Where a granulator's 50 mm rotor shaft leaves its bearing toward the belts, at 387 rpm, the housing needs a cover that holds the bearing endwise and keeps grease off the belts. From the housing's outer face (132 mm in diameter, with a 90 mm bore and four M8 threads on an 80 mm square), the bearing's outer ring lies 3 mm inside, a circlip on the shaft reaches from there to 1 mm inside, and the hub of a flywheel turns 21 mm outside. The cover carries a 50 x 80 x 8 mm shaft seal and takes the side thrust of knives slanted 2°, up to 10,000 × tan 2° = 350 N in a blow; yearly need, 300.

Seal seat and spigot must run true to the shaft, so the part is turned, from S235.

The spigot is 89.96 mm in diameter, which centres the cap in the 90 mm bore. It is 2.85 mm long and so stops 0.15 mm short of the bearing. The flange then closes on the housing before the bearing is pinched, and the rotor still has hardly any end play. Four M8 screws hold the 350 N easily.

The seal is pressed into an 80 mm bore from the bearing's side, up to a lip 2 mm thick. The lip's 52 mm hole leaves 1 mm round the shaft and shields the seal from outside.

The flange is 10 mm thick, just enough for the 8 mm seal and the lip: the spigot's bore is left to the circlip, which turns 1 mm from the seal. With 8 mm screw heads it reaches 18 mm out, 3 mm short of the flywheel's hub.

The part in CadQuery (millimetres):

```python
"""Open cap."""

import cadquery as cq

CLEAR = {4: 4.5, 5: 5.5, 6: 6.6, 8: 9, 10: 11}
EDGE, LEAD_IN, WIDE_LEAD_IN = 0.5, 1, 1.5  # chamfers on machined pieces
PAD_X = 165
BOSS_D = 132
HOUSING_H = 32
CAP_T = 10
CAP_PITCH = 80
JOURNAL_D, BEARING_D, BEARING_W = 50, 90, 23  # 22210
BEARING_X = 171
CAP_PLAY = 0.15
SEAL_D = 80
SEAL_LIP = 2
CAP_LIP_D = JOURNAL_D + 2
CAP_X = PAD_X + HOUSING_H
CAP_SPIGOT_D, OPEN_SPIGOT = BEARING_D - 0.04, CAP_X - BEARING_X - BEARING_W - CAP_PLAY


def bearing_cap():
    return (
        cq.Workplane("XY")
        .circle(BOSS_D / 2)
        .extrude(CAP_T)
        .faces(">Z").edges().chamfer(WIDE_LEAD_IN)
        .faces("<Z").edges().chamfer(EDGE)
        .faces(">Z").workplane()
        .rarray(CAP_PITCH, CAP_PITCH, 2, 2)
        .hole(CLEAR[8])
    )


spigot = cq.Workplane("XY").circle(CAP_SPIGOT_D / 2).extrude(-OPEN_SPIGOT)

result = (
    bearing_cap()
    .union(spigot)
    .faces("<Z").workplane().hole(SEAL_D, OPEN_SPIGOT + CAP_T - SEAL_LIP)
    .faces(">Z").workplane().hole(CAP_LIP_D)
    .faces("<Z").edges(cq.selectors.RadiusNthSelector(1)).chamfer(EDGE)
    .faces("<Z").edges(cq.selectors.RadiusNthSelector(0)).chamfer(LEAD_IN)
)
```
